- Presses a 7 mm ball onto its seat to hold a jack's load, and lets it lift to lower the load.
- Datum: top of the seated ball; heights upward.
- Block: 9 mm bore up to 15.8 mm, a short cone, then an M12 thread from 19.6 mm to the top face at 40.6 mm.
- Wide open is two turns, or 3.5 mm. The stem must stay sealed there. Used oil leaves beside the ball.
- Seal: O-ring 6.5 × 1.5 mm.
- The knob's 16 mm hub sits at 69 mm. It has a 10.1 mm bore, 18.5 mm deep, and a 3 mm cross pin 6 mm from its lower end.
- The ball pushes up with 390 N at 31 MPa, plus hand tightening.
- 2,000 a year.

The seal goes below the thread, so that the thread stays out of the oil. Its groove runs from 9 to 11.15 mm up an 8.9 mm land. Two turns raise its upper edge to 14.65 mm, still inside the full bore, which ends at 15.8 mm.

The tip is 5 mm in diameter and 4 mm long, which leaves room for oil round it. It presses on a hard ball, so I use C45 and harden the tip. The M12 thread is 16 mm long; 15.6 mm engage when shut and 12.1 mm when wide open.

Above it a 9.6 mm relief lets the thread run out. The 16 mm body starts 3.4 mm clear of the block, so it can't bottom before the ball seats. Its end carries the knob's hub, on a 10 mm spigot cross-drilled for the pin. The screw is turned and threaded, then zinc plated. Chamfers on land and thread ease it into the well.

The part in OpenSCAD (millimetres):

```openscad
// Release screw.

$fn = 96;

FIT = 0.1;
HUB_D = 16;
HUB_BORE = 10;
HUB_PIN = 3;
HUB_PIN_Z = 6;
RUN_OUT = 3;
VALVE_M = 12;
VALVE_NECK = 9.6;
STEM_BORE = 9;
STEM_TIP = 4;
STEM_LAND = 21;
STEM_THREAD = 16;
STEM_BODY = 25;
STEM_SPIGOT = 18;

STEM_START = STEM_TIP + STEM_LAND;
KNOB_SEAT = STEM_START + STEM_THREAD + RUN_OUT + STEM_BODY;

land_r = (STEM_BORE - FIT) / 2;

// O-ring of 90 Shore A, bore 6.5 and cord 1.5: its groove's root, start and width
groove_d = 6.6;
groove_z = 9;
groove_w = 2.15;

thread_end = STEM_START + STEM_THREAD;
body_start = thread_end + RUN_OUT;
top = KNOB_SEAT + STEM_SPIGOT;

// Half section: radius, height
profile = [
    [0, 0],
    [5 / 2, 0],
    [5 / 2, STEM_TIP],
    [land_r - 1, STEM_TIP],
    [land_r, STEM_TIP + 1],
    [land_r, groove_z],
    [groove_d / 2, groove_z],
    [groove_d / 2, groove_z + groove_w],
    [land_r, groove_z + groove_w],
    [land_r, STEM_START],
    [VALVE_NECK / 2, STEM_START],
    [VALVE_M / 2, STEM_START + 0.6],
    [VALVE_M / 2, thread_end],
    [VALVE_NECK / 2, thread_end],
    [VALVE_NECK / 2, body_start],
    [HUB_D / 2, body_start],
    [HUB_D / 2, KNOB_SEAT],
    [HUB_BORE / 2, KNOB_SEAT],
    [HUB_BORE / 2, top - 1],
    [HUB_BORE / 2 - 1, top],
    [0, top],
];

module screw() {
    rotate_extrude()
        polygon(profile);
}

module cross_hole() {
    translate([0, 0, KNOB_SEAT + HUB_PIN_Z])
        rotate([90, 0, 0])
            cylinder(d = HUB_PIN, h = 2 * HUB_D, center = true);
}

difference() {
    screw();
    cross_hole();
}
```
